We need a decorative band for the ends of the deck boards in a traditional bookcase. It hides the plywood edge and should read as a few fine, rounded horizontal lines in dark polished wood.

The deck edge is 22 mm high and 372 mm long, measured from the bookcase's rear face. At the front the band butts against a curved front moulding, which will repeat your profile. That one is reeded with a disc cutter 0.8 mm wide at its rim, so any hollow between lines must be at least that wide. Keep within 8 mm of the deck edge.

It carries no load beyond knocks and handling. Heated rooms, 30 to 65% humidity. Each bookcase has four, so 1,200 a year.

One constant section along a straight edge calls for a strip moulded in long lengths and crosscut to 372 mm. Mahogany takes the dark polish, and the strip is simply glued to the deck.

Three reeds fill the 22 mm height: each is 6.8 mm wide, with a 0.8 mm flat between neighbours, since 3 x 6.8 + 2 x 0.8 = 22. The flats match the disc cutter's rim, so the curved front moulding can carry the same lines round the corner.

Each reed rises 2.5 mm, close to a half round, which gives a clear shadow line. Behind the reeds 3.5 mm of solid wood remains as a backing, for 6 mm in all. The section is symmetrical top to bottom and the ends are square, so one piece fits either end of the bookcase.

CAD program (CadQuery, mm):

```python
"""Deep end moulding.

x runs along the strip from the middle of its length, so the bookcase's rear face
is at x = -186 on the right-hand end and at x = 186 on the left-hand one.
The reeds' crests are at y = 0, the deck's edge at y = -6 and its underside at z = 0.
"""

import cadquery as cq

DEEP_D = 374
DECK_T = 22
POST_R = 10
POST_PROUD = 8
JOINT = POST_R - POST_PROUD  # the deck and this strip end this far behind the face of the bookcase's door, to which DEEP_D is measured
REED = 6.8
REED_DEPTH = 2.5
QUIRK = 0.8  # flat between two reeds, as wide as the disc cutter
LIPPING = 6


def reed_section():
    section = cq.Workplane("YZ").moveTo(-LIPPING, 0)
    for z in (0, REED + QUIRK, 2 * (REED + QUIRK)):
        section = section.lineTo(-REED_DEPTH, z).threePointArc(
            (0, z + REED / 2), (-REED_DEPTH, z + REED)
        )
    return section.lineTo(-LIPPING, DECK_T).close()


depth = DEEP_D
section = reed_section()
length = depth - JOINT

result = section.extrude(length / 2, both=True)
```
